An air piston turns a robot's wrist: its round rod is cut as a rack and drives a toothed sector. The teeth push the rod away from the sector, and something must back it up.

Datum: the lower mouth of the housing's bore, on its axis.

- The bore is 24 mm, in aluminium. The rod is 19.95 mm, tapers to 18 mm over the last 3 mm at each end, and is put in from below. It moves 33 mm; its lower end goes from 12 mm above the datum to 21 mm below.
- The sector's axis is 18.5 mm in front and 23 mm up. Its teeth reach 22.5 mm from there and are 12 mm wide; its hub is 22 mm across and 15.6 mm wide.
- An O-ring for the rod lies from 70 to 74 mm up and needs a floor at 70 mm.
- Drive force: 1,180 N at 20° pressure angle.
- A 4 mm dowel in the housing's rear wall, 33 mm up, reaches 1.5 mm into the bore.
- 40 a year, greased for life.

The teeth push the rod back with 1,180 × tan 20° = 429 N. A phosphor bronze sleeve takes this on its rear half. Over the 33 mm where the rod's full diameter always lies in that half, the pressure is 429 / (20 × 33) = 0.65 MPa, low enough for grease.

The sleeve is 70 mm long, so its upper end is the O-ring's floor. Outside it is 24.04 mm, pressed into the 24 mm bore. Inside it is 20 mm; pressing takes up part of the 0.05 mm of play on the rod, so the fit is checked after assembly. The rod's own taper leads it in from below, so its teeth never pass the O-ring; a 0.3 mm chamfer at the top breaks the edge under the O-ring.

Sector and hub sweep up to 45.5 mm, so the front half is milled away from the bottom to 48 mm. Above that the full ring remains.

A 4 mm hole in the rear wall, 33 mm up, takes the dowel, which stops the sleeve from turning or creeping. The dowel ends 0.5 mm short of the rod.

Outside and bore are turned in one set-up, to keep the thin wall even.

The model, in build123d:

```python
"""Rack guide. A bronze sleeve whose lower half shell backs the rack behind the mesh."""

from typing import NamedTuple
from build123d import *

FRONT = (1, 0, 0)
FAR = (0, 1, 0)
ON, AHEAD = (Align.CENTER, Align.CENTER, Align.MIN), (Align.MIN, Align.CENTER, Align.MIN)
CUT = Mode.SUBTRACT


def facing(point, out):
    """A place whose z points along out."""
    return Location(Plane(point, x_dir=FAR if out[0] else FRONT, z_dir=out))


def seats(out, xs, ys, zs):
    """A grid of places that all face one way."""
    return [facing((x, y, z), out) for y in ys for x in xs for z in zs]


PLATE = 20
PRESS = 0.02  # the sleeve's outside is turned twice this much larger than the housing's bore
PIVOT_Z = 405
HOUSING = (50, 50, 163)
HOUSING_Z = PIVOT_Z - 23
CYLINDER_L = 56
PORT_ROOM = (28, 13)
GLAND_D, GLAND_L, ROD_BUSH_L = 24, 4, 20
SECTOR_ROOM = (16, 48)
RACK_D = 20
RACK_X = 48.5
RACK_GUIDE_L = HOUSING[2] - CYLINDER_L - PORT_ROOM[1] - ROD_BUSH_L - GLAND_L
RACK_GUIDE_AT = Pos(RACK_X, 0, HOUSING_Z)


class Screws(NamedTuple):
    """One group of screws or, as here, dowels, whose grip is their reach into the sleeve."""
    d: int
    length: float
    grip: float
    seats: list
    norm: str = "ISO4762"
    washer: bool = False


RACK_GUIDE_DOWELS = Screws(4, 16, 1.5, seats(FRONT, [RACK_X - GLAND_D / 2 + 1.5], [0], [PIVOT_Z + 10]), "ISO2338")  # clocks the guide and holds it along the bore


def disc(d, z0, z1, mode=Mode.ADD):
    with Locations((0, 0, z0)):
        Cylinder(d / 2, z1 - z0, align=ON, mode=mode)


def lead_in(d, z, size=0.5):
    """Chamfer at the upper mouth of a bore."""
    with Locations((0, 0, z - size)):
        Cone(d / 2, d / 2 + size, size, align=ON, mode=CUT)


def within(at, places):
    """Places of the product as a piece that stands at `at` sees them."""
    return Locations(*[at.inverse() * place for place in places])


def dowelled(at, dowels, beyond=4, tight=0, through=PLATE):
    with within(at, dowels.seats):
        disc(dowels.d - tight, -dowels.length - beyond, through - dowels.grip, CUT)


def round_bar(d, length, thread=0, bore=0):
    """A bar with chamfered ends: plain, tapped at both ends, or drilled through."""
    with BuildPart() as bar:
        disc(d, 0, length)
        chamfer(bar.edges().filter_by(GeomType.CIRCLE), 0.5)
        if thread:
            disc(thread, 0, 3 * thread, CUT)
            disc(thread, length - 3 * thread, length, CUT)
        if bore:
            disc(bore, 0, length, CUT)
    return bar.part


with BuildPart() as guide:
    add(round_bar(GLAND_D + 2 * PRESS, RACK_GUIDE_L, bore=RACK_D))
    lead_in(RACK_D, RACK_GUIDE_L, 0.3)
    Box(GLAND_D, 2 * GLAND_D, SECTOR_ROOM[1], align=AHEAD, mode=CUT)
    dowelled(RACK_GUIDE_AT, RACK_GUIDE_DOWELS)

result = guide.part
```
